What we need is the open tray at the end of a hand-set desk arm. It holds a flat tin of about 125 × 60 mm, 60 g full, and must keep it from sliding off at a slight tilt.

One long side is carried by a round drum, 48 mm across, with a flat face. In that face are two mortises, 8 mm wide, 7 mm high and 10 mm deep, 28 mm between centres and evenly placed either side of the drum's axis. The tray's underside lies 3.8 mm below the drum's axis, and the mortises' lower walls lie 3.9 mm below it. The tray's middle should be 9 mm further along the reach than the drum's axis.

The tray hangs well beyond the arm's feet, so its own weight eats into the payload. It is used indoors, and we make 5 a year.

A closed floor would be dead weight, because the tin is stiff and needs only a few lines of support. The tray is a 150 × 77 mm frame with 4 mm rims and two crossing bars, 4.5 mm wide and 5 mm high. The opening of 142 × 69 mm takes the tin with 17 and 9 mm to spare. The rims are 10 mm high and so stand 5 mm above the bars, which keeps the tin in place.

The side toward the drum carries everything, so that rail is 6 mm thick and stands 2 mm proud of the frame. Its edge there stays square and bears on the drum's face. Two tenons, 7.8 × 6.8 mm and 9 mm long, are glued into the mortises; they sit 9 mm off the tray's middle.

Rails, bars and tenons share one flat underside. Filament printed in PLA on that side, the tray needs no support, and the layers run along bars and tenons.

CAD program (CadQuery, mm):

```python
"""Tray. The origin is its middle, on the underside: x runs out along the reach, y toward the drum, z up. The drum's axis lies at x = -9, z = 3.8."""

from math import atan2, degrees, dist
import cadquery as cq

TRAY_LENGTH, TRAY_WIDTH, TRAY_HEIGHT = 150, 77, 10
RIM, RIM_EDGE, TRAY_CORNER = 4, 1.4, 3
BAR_WIDTH, BAR_HEIGHT, BAR_EDGE = 4.5, 5, 1
RAIL_PROUD = 2  # the back rail carries the tray and stands proud toward the drum, with a notch at each end
TRAY_AHEAD = 9
TENON_WIDTH, TENON_HEIGHT, TENON_LENGTH, TENON_PITCH = 8, 7, 9, 28
KEY_PLAY = 0.2
LEAD_IN = 0.5
TRAY_OUT = TRAY_WIDTH / 2 + RAIL_PROUD  # from the drum's face to the tray's middle


def heading(start, end):
    return degrees(atan2(end[1] - start[1], end[0] - start[0]))


inner = (TRAY_LENGTH - 2 * RIM, TRAY_WIDTH - 2 * RIM)
bar = cq.Workplane("XY").box(dist((0, 0), inner) + RIM / 2, BAR_WIDTH, BAR_HEIGHT, centered=(True, True, False))
bars = (
    bar.rotate((0, 0, 0), (0, 0, 1), heading((0, 0), inner))
    .union(bar.rotate((0, 0, 0), (0, 0, 1), -heading((0, 0), inner)))
    .faces(">Z")
    .edges()
    .fillet(BAR_EDGE)
)
rail = (
    cq.Workplane("XY", origin=(0, TRAY_OUT - (RIM + RAIL_PROUD) / 2, 0))
    .box(inner[0] + RIM_EDGE, RIM + RAIL_PROUD, TRAY_HEIGHT, centered=(True, True, False))
    .faces(">Z")
    .edges("not >Y")
    .fillet(RIM_EDGE)  # its edge toward the drum stays square
)

# Front and side rails
outline = (
    cq.Sketch()
    .rect(TRAY_LENGTH, TRAY_WIDTH)
    .vertices()
    .fillet(TRAY_CORNER)
    .reset()
    .push([(0, RIM)])
    .rect(inner[0], TRAY_WIDTH, mode="s")
    .reset()
)
tray = cq.Workplane("XY").placeSketch(outline).extrude(TRAY_HEIGHT).faces(">Z").edges().fillet(RIM_EDGE)

tenons = (
    cq.Workplane("XY", origin=(-TRAY_AHEAD, TRAY_OUT + TENON_LENGTH / 2, 0))
    .rarray(TENON_PITCH, 1, 2, 1)
    .rect(TENON_WIDTH - KEY_PLAY, TENON_LENGTH)
    .extrude(TENON_HEIGHT - KEY_PLAY)
)
result = tray.union(rail).union(bars).union(tenons).faces(">Y").edges().chamfer(LEAD_IN)
```
